An amphibious vehicle carries a hollow float on its right side, above the tyres. This part closes the float's outside and underside.

Datum: x aft from the middle axle, y from the vehicle's centre plane, z from the road.
- A 2.5 mm aluminium wall runs round the top and ends from y = 479 to 740. Its outline (x, z) is (811, 655), (875, 763), (875, 1062), (818, 1170), (-266, 1170), (-373, 1070), (-831, 1070), (-875, 987), (-875, 763), (-811, 655).
- A back plate closes the float at y = 479.
- Tyres turn up to z = 635.
- Nothing may stand beyond y = 800.
- Watertight, but the float must drain through a 25 mm bung.
- With the float heeled under to its top: 5 kPa at the underside.
- Knocks from kerbs and walls. 60 a year.

The float needs a tight skin with few welds and no sharp rim to catch on walls. One 2.5 mm aluminium blank gives face, floor and bevels; it is laser-cut and folded, its eight open corner seams are welded tight, and it is welded to the wall and the back plate.

The face stands at y = 775. A bevel of 35 mm by 35 mm leads from it back to the wall at 740, and the folds stiffen the sheet's rim. The floor is folded square and runs 296 mm in to the back plate, at z = 655, 20 mm over the tyres. The bung's hole is in it.

The sloping step in the top has no bevel here. At its inside corner the flat flaps would overlap in the blank, so that facet is cut separately and welded in.

Under a mean of 2.7 kPa the face, taken as a strip 480 mm high, sees 0.0027 x 480² / 8 over 2.5² / 6, or 75 MPa. The floor, 296 mm wide under 5 kPa, sees 53 MPa.

The part in CadQuery (millimetres):

```python
"""Right float face."""

from math import degrees, tan
import cadquery as cq
from cadquery import Vector

SIDES = (-1, 1)
Y = Vector(0, 1, 0)
HULL_Y = 475
FLOAT_DRAIN = (343, 700)
BUNG_D = 25
FLOAT_Y, FLOAT_T, FLOAT_BEVEL, FLOAT_BOTTOM, FLOAT_LOW, FLOAT_HIGH = 775, 2.5, 35, 655, 1035, 1135
FLOAT_FACE = [(-770, FLOAT_BOTTOM), (770, FLOAT_BOTTOM), (840, 773), (840, 1053), (797, FLOAT_HIGH), (-252, FLOAT_HIGH), (-359, FLOAT_LOW), (-810, FLOAT_LOW), (-840, 978), (-840, 773)]
STEP_EDGE = 5
BACK_T = 4


def edges_of(points):
    return list(zip(points, [*points[1:], points[0]]))


def normal_of(facet):
    return sum((a.cross(b) for a, b in edges_of(facet)), Vector()).normalized()


def inset(points, by):
    """A flat polygon with each edge moved inward by its own amount."""
    points = [Vector(p) for p in points]
    inward = [normal_of(points).cross(b - a).normalized() for a, b in edges_of(points)]
    moved = []
    for k, p in enumerate(points):
        m, n, c = inward[k - 1], inward[k], inward[k - 1].dot(inward[k])
        moved.append(p + (m * (by[k - 1] - c * by[k]) + n * (by[k] - c * by[k - 1])) * (1 / (1 - c * c)))
    return moved


def polygon_face(points):
    return cq.Face.makeFromWires(cq.Wire.makePolygon(points, close=True))


def folded(facets, t, inward, r=None, beside=()):
    """A folded sheet from the flat facets of one of its faces; the metal lies toward inward of the first.
    Each facet is bent off the first earlier one that shares an edge with it. Other shared edges, and those shared with the facets beside, are corner seams."""
    r = r or t
    facets, beside = ([[Vector(p) for p in f] for f in some] for some in (facets, beside))
    shared = lambda f, g: next(((m, n) for m, (a, b) in enumerate(edges_of(f)) for n, (c, d) in enumerate(edges_of(g)) if (a == d and b == c) or (a == c and b == d)), None)
    alike = lambda f, g: g[::-1] if f[shared(f, g)[0]] == g[shared(f, g)[1]] else g
    corner = lambda f, g: normal_of(f).getAngle(normal_of(alike(f, g)))
    if normal_of(facets[0]).dot(inward) > 0:
        facets[0].reverse()
    parents = [None] + [next(i for i in range(j) if shared(facets[i], facets[j])) for j in range(1, len(facets))]
    for j in range(1, len(facets)):
        facets[j] = alike(facets[parents[j]], facets[j])
    back, bends = [[0] * len(f) for f in facets], []
    for i, f in enumerate(facets):
        for j, g in enumerate(facets + beside):
            if i != j and shared(f, g):
                m, n = shared(f, g)
                if j < len(facets) and parents[j] == i:
                    convex = (sum(g, Vector()) * (1 / len(g)) - f[m]).dot(normal_of(f)) < 0
                    back[i][m] = back[j][n] = (r + t * convex) * tan(corner(f, g) / 2)
                    bends.append((i, m, j, n, convex))
                elif j != parents[i]:
                    back[i][m] = t * tan(corner(f, g) / 2) + (0.15 if j < len(facets) else 0.02)
    flats = [inset(f, by) for f, by in zip(facets, back)]
    solids = [cq.Solid.extrudeLinear(polygon_face(f), normal_of(f) * -t) for f in flats]
    for i, m, j, n, convex in bends:
        (a, b), (d, c), out = edges_of(flats[i])[m], edges_of(flats[j])[n], normal_of(flats[i])
        along, count = (b - a).normalized(), len(flats[i])
        relief = [t * any(k == i and e == (m + way) % count for k, e, *_ in bends) for way in SIDES]
        start, end = a + along * max(relief[0], (c - a).dot(along)), b - along * max(relief[1], (b - d).dot(along))
        strip = polygon_face([start, end, end - out * t, start - out * t])
        origin, direction = (a - out * (r + t), along) if convex else (a + out * r, along * -1)
        solids.append(cq.Solid.revolve(strip, degrees(corner(facets[i], facets[j])), origin, origin + direction))
    return solids[0].fuse(*solids[1:], tol=1e-5).clean()


def skirt(upper, lower):
    """The facets between two closed rings of corners."""
    return [[a, b, d, c] for (a, b), (c, d) in zip(edges_of(upper), edges_of(lower))]


FLOAT_BAND = [(p.x, p.y) for p in inset(FLOAT_FACE, [0] + [-FLOAT_BEVEL] * (len(FLOAT_FACE) - 1))]
FLOAT_BACK_Y = -HULL_Y - BACK_T


def float_facets():
    """The left float's face, floor, bevels and band."""
    face = [(x, -FLOAT_Y, z) for x, z in FLOAT_FACE]
    edge = [(x, FLOAT_BEVEL - FLOAT_Y, z) for x, z in FLOAT_BAND]
    back = [(x, FLOAT_BACK_Y, z) for x, z in FLOAT_BAND]
    floor = [face[0], face[1], edge[1], back[1], back[0], edge[0]]
    return face, floor, skirt(face, edge)[1:], skirt(edge, back)[1:]


def make_left_float_face():
    face, floor, bevels, strip = float_facets()
    step = bevels.pop(STEP_EDGE - 1)
    skin = folded([face, *bevels, floor], FLOAT_T, Y, beside=[step, *strip])
    drain = (
        cq.Workplane("XY", origin=(FLOAT_DRAIN[0], -FLOAT_DRAIN[1], FLOAT_BOTTOM))
        .circle(BUNG_D / 2)
        .extrude(FLOAT_T)
    )
    return cq.Workplane(obj=skin).cut(drain)


part = make_left_float_face()

result = part.mirror("XZ")
```
